Hulls 12 to 22 mm across ride over the top of a tined drum and must be prised out and led forward into a basket. The part swings on a fixed 22.2 mm shaft; from that shaft's centre the drum's axis lies 191 mm behind and 39 mm below. The drum's rims have a radius of 104 mm and its tines reach 165 mm, in rows 18.8 mm apart that leave 10.7 mm clear at the narrowest. One part works in every gap between rows, over a 0.3 mm seam between two rims that turn separately, and must follow them without a spring and yield when something jams. That makes 88,000 a year, used outdoors up to 50 °C.

Each gap gets its own finger, so one jam lifts only one of them. It is a curved polypropylene blade with a pivot boss, injection moulded and parted on the blade's middle plane.

The boss is 18.8 mm wide, equal to the pitch, so a row of fingers spaces itself along the shaft. Its bore is 22.6 mm at the narrowest, for 0.4 mm of play. The blade reaches about 192 mm from the pivot's centre and rests near the top of the drum, where its own weight keeps the nose down.

The back starts below the held hulls and climbs out through the tines, so the drum's motion pushes each hull up and off. The blade is 3 mm thick. A rib 6 mm wide runs along the back and round the nose: it gives the hull a broader track, stands on both rims across the seam, and leaves over 2 mm to the tines on each side.

The model, in CadQuery:

```python
"""Finger."""

import math
import cadquery as cq

DRAFT = 0.75
FINGER_SHAFT = cq.Vector(-191, 39)
PITCH = 18.8
RIM_R = 104
TUBE_D = 22.2
BOSS_R, BOSS_BORE, BOSS_W = 15, TUBE_D + 0.4, PITCH
BACK_ARC, BELLY_ARC = [(-7, 11.5), (80, 56)], [(87, 42), (12.5, -5)]  # from the boss
BLADE_T, BACK_W, BACK_T = 3, 6, 2.5
TIP_ANGLE = 96
TIP_H = 5


def ring_section(bore, outside, width):
    """Section of a hub that is drafted both ways from the parting plane."""
    height = width / 2
    lean = height * math.tan(math.radians(DRAFT))
    return [
        (bore / 2, 0),
        (bore / 2 + lean, -height),
        (outside / 2 - lean, -height),
        (outside / 2, 0),
        (outside / 2 - lean, height),
        (bore / 2 + lean, height),
    ]


angle = math.radians(TIP_ANGLE)
toe, tip = (
    cq.Vector(r * math.cos(angle), r * math.sin(angle)) - FINGER_SHAFT
    for r in (RIM_R + BACK_T / 2, RIM_R + TIP_H)
)

blade = (
    cq.Workplane("XY")
    .moveTo(*BACK_ARC[0])
    .threePointArc(BACK_ARC[1], (tip.x, tip.y))
    .lineTo(toe.x, toe.y)
    .threePointArc(*BELLY_ARC)
    .close()
    .extrude(BLADE_T / 2, both=True)
)

# the rib runs on round the nose, and stands on the rims of two wheels
back = (
    cq.Workplane("XY")
    .moveTo(*BACK_ARC[0])
    .threePointArc(BACK_ARC[1], (tip.x, tip.y))
    .offset2D(BACK_T / 2)
    .extrude(BACK_W / 2, both=True)
)
nose = (
    cq.Workplane(cq.Plane(origin=(tip + toe) * 0.5, xDir=toe - tip, normal=(0, 0, 1)))
    .slot2D((toe - tip).Length + BACK_T, BACK_T)
    .extrude(BACK_W / 2, both=True)
)

boss = (
    cq.Workplane("XZ")
    .polyline(ring_section(BOSS_BORE, 2 * BOSS_R, BOSS_W))
    .close()
    .revolve(360, (0, 0, 0), (0, 1, 0))
)

result = (
    blade.union(back)
    .union(nose)
    .cut(cq.Workplane("XY").circle(BOSS_R - 3).extrude(BOSS_W / 2, both=True))
    .union(boss)
)
```
